Inside a robot's boom a sliding tube travels 300 mm. Its front is guided elsewhere; this part guides its tail and travels with it.

Datum: the tail end of the sliding tube, measured forward.
- Sliding tube: steel, 30 mm outside.
- Boom: drawn steel tube with 34 mm bore, not machined, with a long slot in one side.
- An M8 cap screw with a 13 mm head sits on the sliding tube at 18 mm. Its head stands out radially through this part into the slot and stops the tube turning.
- An actuator's 32 mm tube ends 4 mm behind the datum, so nothing may reach back that far.
- Side load up to 3 kN; speed 13 mm/s.
- Some rain comes in by the slot, and lubrication can't be counted on. 20 a year.

The part runs dry on an unmachined steel bore, so it is acetal, turned from bar: it slides without oil and water does it no harm.

It is a sleeve with a 30.25 mm bore and 33.6 mm outside. That leaves 0.4 mm of play in the boom for the drawn tube's errors, and a wall of about 1.7 mm. At 40 mm long, 3 kN spreads to 3,000 / (33.6 × 40) = 2.2 MPa.

One 13.4 mm hole in its side, 18 mm from the tail, lets the screw's head through. The head bears on the steel tube, not on the plastic, so the screw stays tight. It also holds the ring in place along the tube, so no groove or glue is needed. The torque goes from the head straight to the slot's edge. Chamfered ends help the ring onto the tube and into the boom.

The model, in CadQuery:

```python
"""Piston ring."""

import cadquery as cq

LEAD_IN = 0.5
BOOM_D = 40
BOOM_WALL = 3
SLIDE_D = 30
SLIDE_TAIL = 82
GUIDE_X = 100
GUIDE_SLOT = 13.4
RING_L = 40
SLIDE_PLAY = 0.25
BORE_PLAY = 0.4


def turned(profile):
    """Revolves corners (diameter, z) about z."""
    return (
        cq.Workplane("XZ")
        .polyline([(d / 2, z) for d, z in profile])
        .close()
        .revolve(360, (0, 0, 0), (0, 1, 0))
    )


bore, d = SLIDE_D + SLIDE_PLAY, BOOM_D - 2 * BOOM_WALL - BORE_PLAY
ring = turned([(bore, 0), (d - 1, 0), (d, LEAD_IN), (d, RING_L - LEAD_IN), (d - 1, RING_L), (bore + 1, RING_L), (bore, RING_L - LEAD_IN)])
guide_hole = cq.Workplane("YZ", origin=(0, 0, GUIDE_X - SLIDE_TAIL)).circle(GUIDE_SLOT / 2).extrude(d)

result = ring.cut(guide_hole)
```
